Our rover carries its antenna on a thin mast, and people will grab it. Design the lower, main length.

Heights are from the suspension axis. The mast stands on a floor at -35 mm. Two clamps of 16 mm bore hold it, and the upper one ends at 78. A rubber grommet for a 16 mm tube seals it where it leaves the deck. At 475 mm a thinner tube, 14 mm outside, carries on upward and has to be joined firmly to yours. An antenna lead 3 mm thick runs up inside both.

The load to survive is a 150 N pull at 625 mm, in any direction, without a permanent bend. Outdoors, two a year.

The pull acts 547 mm above the upper clamp and bends the tube there with 82 N m. A 16 x 2 mm tube has a section modulus of 275 mm³, so it sees 298 MPa. That would bend 6061, which yields at 276, while 7075-T6 holds to about 500. Drawn tube of that size is sawn to 510 mm, and its 12 mm bore passes the lead easily.

The joint is a seat drilled into the top, 14.2 mm across and 30 deep, which leaves 0.1 mm all round for adhesive. The wall beside it is only 0.9 mm. At the bottom of the seat the pull makes 27 N m, or 177 MPa on that thin section alone, so the joint is less stressed than the tube above the clamp.

CAD program (CadQuery, mm):

```python
"""Mast. Its top, with the seat for the tip, is z = 0."""

from math import radians, tan
import cadquery as cq

BOND = 0.2  # a bonded seat is so much larger than what it takes
MAST_D = 16
MAST_WALL = 2
MAST_TOP = 566
MAST_TIP_D, MAST_STEP = 14, 91  # so far under its top the mast steps down to a thinner tube
MAST_LAP = 30
CLAMP_Z = (-30, 70)
CLAMP_T = 16
CLAMP_FLOOR = 3
MAST_FOOT = CLAMP_Z[0] - CLAMP_T / 2 + CLAMP_FLOOR


def drilled(d, depth, point=140):
    """A blind hole from z = 0 downward, with the drill's point."""
    return (
        cq.Workplane("XZ")
        .polyline([(0, 0), (d / 2, 0), (d / 2, -depth), (0, -depth - d / 2 / tan(radians(point / 2)))])
        .close()
        .revolve(360, (0, 0), (0, 1))
    )


mast = (
    cq.Workplane("XY")
    .circle(MAST_D / 2)
    .circle(MAST_D / 2 - MAST_WALL)
    .extrude(MAST_FOOT - MAST_TOP + MAST_STEP)
    .cut(drilled(MAST_TIP_D + BOND, MAST_LAP, 118))
)

result = mast
```
